Each tine of a scrap grapple is a box round its cylinder, with one of these upright walls on each side. Positions are in mm from the hinge axis, outward and up, with the tine open.

- Hinge tube: 68 mm spigot at (0, 0). Cylinder pin's boss: 45 mm spigot at (467, 159).
- The tine's shell lies against the lower edge. Its outside has a 220 mm radius round (380, -162), from 102° to -3°. Straight parts run on, back to (236, 32) and down to (594, -291), where the tip begins.
- An 8 mm cross rib enters with a tab 26 mm long, centred on (595, -45) and rising at 28.5°. Outside, a folded gusset is welded over this tab, from the wall to the shell, and closes off a hollow that needs a vent into the box.
- Closing turns the tine down by 69°. It must clear fixed bosses, 52 mm across, at (48, 159), and a floor whose top is 50 mm below the hinge. The floor is cut away from 14 mm inside the hinge outward.
- Nothing may lie more than 750 mm outward.
- The tip takes 31 kN, square to its face.
- Scrap scrapes along the edges. 1,200 a year.

Scrap scrapes these edges at every grip, so I use 450 HB wear plate, 10 mm thick, laser-cut and welded with preheat. One flat outline serves both sides of the tine.

The lower edge follows the shell, so the two can be welded all along. The outer edge is an arc of 431 mm radius that reaches 660 mm outward. It keeps the box deep at the cylinder's pin and lets it taper toward the tip.

Round the hinge the edge has a 45 mm radius, which passes 5 mm above the floor. The rear edge is cut back and stays more than 25 mm from the fixed bosses. A small toe just outward of the hinge swings down into the floor's cut-out and ends 4 mm from its edge.

The holes are 0.4 mm wider than the spigots, and the slot has the same play round the rib's tab, so tube and rib set the two plates parallel for welding. A 10 mm hole near the slot serves as a vent.

The model, in CadQuery:

```python
"""Side plate."""

from math import asin, cos, degrees, radians, sin
import cadquery as cq

KNEE_PIN = (467, 159)
SLIP = 0.4
SIDE_T = 10
ROOT_R, ROOT_ARC, TOE = 45, (-34, -233), (63, -35)
BACK_CENTRE = (229, -140)
BACK_R = 431
REAR_EDGE = [(83, 117), (114, 142), (122, 177), (172, 238)]
KNEE_CORNER, KNEE_R, KNEE_NOTCH = (523, 220), 48, 45
UNDER_EDGE = [(143, 5), (103, -12)]
SHELL_CENTRE, SHELL_R, SHELL_T, SHELL_ARC = (380, -162), 220, 8, (102, -3)
SHELL_LEAD = 100
BOX_END = 118
SHELL_MID = SHELL_R - SHELL_T / 2
SHELL_ROLL = SHELL_MID * radians(SHELL_ARC[0] - SHELL_ARC[1])
BELLY_T = 8
RIB_TAB = (12, 26)
VENT_D = 10
VENT_AT = (16, 20)
GUSSET_ANGLE = 28.5
TUBE_SPIGOT_D = 68
KNEE_SPIGOT_D = 45


def polar(r, angle, centre=(0, 0)):
    return centre[0] + r * cos(radians(angle)), centre[1] + r * sin(radians(angle))


def on_shell(s, depth=0):
    """The point s along the shell and depth under its outside, and the angle of its normal."""
    rolled = min(max(s, 0), SHELL_ROLL)
    angle = SHELL_ARC[0] - degrees(rolled / SHELL_MID)
    return polar(s - rolled, angle - 90, polar(SHELL_R - depth, angle, SHELL_CENTRE)), angle


def corners(body, *points):
    return body.newObject(
        [body.edges(cq.selectors.NearestToPointSelector((*point, SIDE_T / 2))).val() for point in points]
    )


RIB_FOOT = polar(SHELL_R, GUSSET_ANGLE, SHELL_CENTRE)

shell_end, end_angle = on_shell(SHELL_ROLL + BOX_END)
# the end of the box runs out square to the shell until it meets the back arc
dx, dy = shell_end[0] - BACK_CENTRE[0], shell_end[1] - BACK_CENTRE[1]
offset = dy * cos(radians(end_angle)) - dx * sin(radians(end_angle))
back_angle = end_angle + degrees(asin(offset / BACK_R))
back_end = polar(BACK_R, back_angle, BACK_CENTRE)
notch = polar(BACK_R, KNEE_NOTCH, BACK_CENTRE)
seat = [on_shell(0)[0], on_shell(-SHELL_LEAD - SLIP)[0], on_shell(-SHELL_LEAD - 4, SHELL_T - 2)[0]]
root_start, root_end = polar(ROOT_R, ROOT_ARC[1]), polar(ROOT_R, ROOT_ARC[0])

plate = (
    cq.Workplane("XY")
    .polyline([root_start, *REAR_EDGE, KNEE_CORNER, notch])
    .threePointArc(polar(BACK_R, (KNEE_NOTCH + back_angle) / 2, BACK_CENTRE), back_end)
    .lineTo(*shell_end)
    .lineTo(*on_shell(SHELL_ROLL)[0])
    .threePointArc(polar(SHELL_R, sum(SHELL_ARC) / 2, SHELL_CENTRE), seat[0])
    .polyline([*seat, *UNDER_EDGE, TOE, root_end])
    .threePointArc(polar(ROOT_R, sum(ROOT_ARC) / 2), root_start)
    .close()
    .extrude(SIDE_T)
)
plate = corners(plate, KNEE_CORNER).fillet(KNEE_R)
plate = corners(plate, *REAR_EDGE, *UNDER_EDGE).fillet(30)

plate = plate.cut(cq.Workplane("XY").circle((TUBE_SPIGOT_D + SLIP) / 2).extrude(SIDE_T))
plate = plate.cut(cq.Workplane("XY").center(*KNEE_PIN).circle((KNEE_SPIGOT_D + SLIP) / 2).extrude(SIDE_T))

gusset = cq.Plane(origin=(*RIB_FOOT, 0), xDir=(*polar(1, GUSSET_ANGLE), 0), normal=(0, 0, 1))
plate = plate.cut(
    cq.Workplane(gusset)
    .center(RIB_TAB[0] + RIB_TAB[1] / 2, 0)
    .rect(RIB_TAB[1] + SLIP, BELLY_T + SLIP)
    .extrude(SIDE_T)
)
# vents the hollow under the gusset
plate = plate.cut(cq.Workplane(gusset).center(*VENT_AT).circle(VENT_D / 2).extrude(SIDE_T))

result = plate
```
